- Sits on top of one of two uprights in a robot's body and stops a vertical carriage that the load pulls upward.
- Datum: the upright's top face, x rearward from the body's turning axis, y sideways from its middle.
- Upright's top: x 205 to 265, y 160 to 200 mm, mild steel.
- Buffer: 40 mm across, M8 stud 12 mm long, hanging at x = 334, y = 165, where the carriage's edge comes up.
- Load: 9 kN upward at the buffer, if the drive lets go after the carriage has slowed.
- Cover above: its inside slopes, 36 mm over the datum at y = 185 and only 17 mm at y = 200.
- Yearly need: 300.

The buffer hangs 69 mm behind the upright, so this is a thick cantilever plate pulled upward at its free end. I cut it by plasma from 30 mm S355: x from 212 to 358, y from 135 to 185. Stopping at y = 185 keeps it about 6 mm under the sloping cover.

Two M12 screws hold it at x = 227 and 252. They are counterbored, because standing heads would leave almost no gap under the cover. Tipping about the plate's front edge, the rear screw takes 9 × 122 × 40 / (15² + 40²) = 24 kN, well within a class 12.9 M12.

The weakest section runs through that screw's counterbore: 9 kN × 82 mm = 738 N·m over about 4.7 cm³, or 156 MPa. S355 leaves a factor of 2.2. The buffer's stud has a thread right through the plate.

The model, in CadQuery:

```python
"""Head plate."""

import cadquery as cq

CLEAR = {3: 3.4, 4: 4.5, 5: 5.5, 6: 6.6, 8: 9, 10: 11, 12: 13.5, 16: 17.5, 20: 22}
COUNTERBORE = {8: 14, 10: 17, 12: 20, 16: 26}                   # each 1 deeper than the head
CAP_T, CAP_X, CAP_Y, CAP_BOLTS = 30, (212, 358), (135, 185), [(227, 171), (252, 171)]
HIGH_BUFFERS = [(334, s * 165) for s in (-1, 1)]


def make_upright_cap():
    """With the head plate it stops the lift carriage, which the load pulls upward."""
    (front, rear), (inner, outer) = CAP_X, CAP_Y
    return (
        cq.Workplane("XY")
        .polyline([(front, inner), (rear - 60, inner), (rear, inner + 12), (rear, outer), (front, outer)])
        .close()
        .extrude(CAP_T)
        .edges("|Z")
        .fillet(8)
        .faces(">Z")
        .workplane(origin=(0, 0, 0))
        .pushPoints(CAP_BOLTS)
        .cboreHole(CLEAR[12], COUNTERBORE[12], 12 + 1)
        .pushPoints(HIGH_BUFFERS[1:])
        .hole(8)
    )


result = make_upright_cap()
```
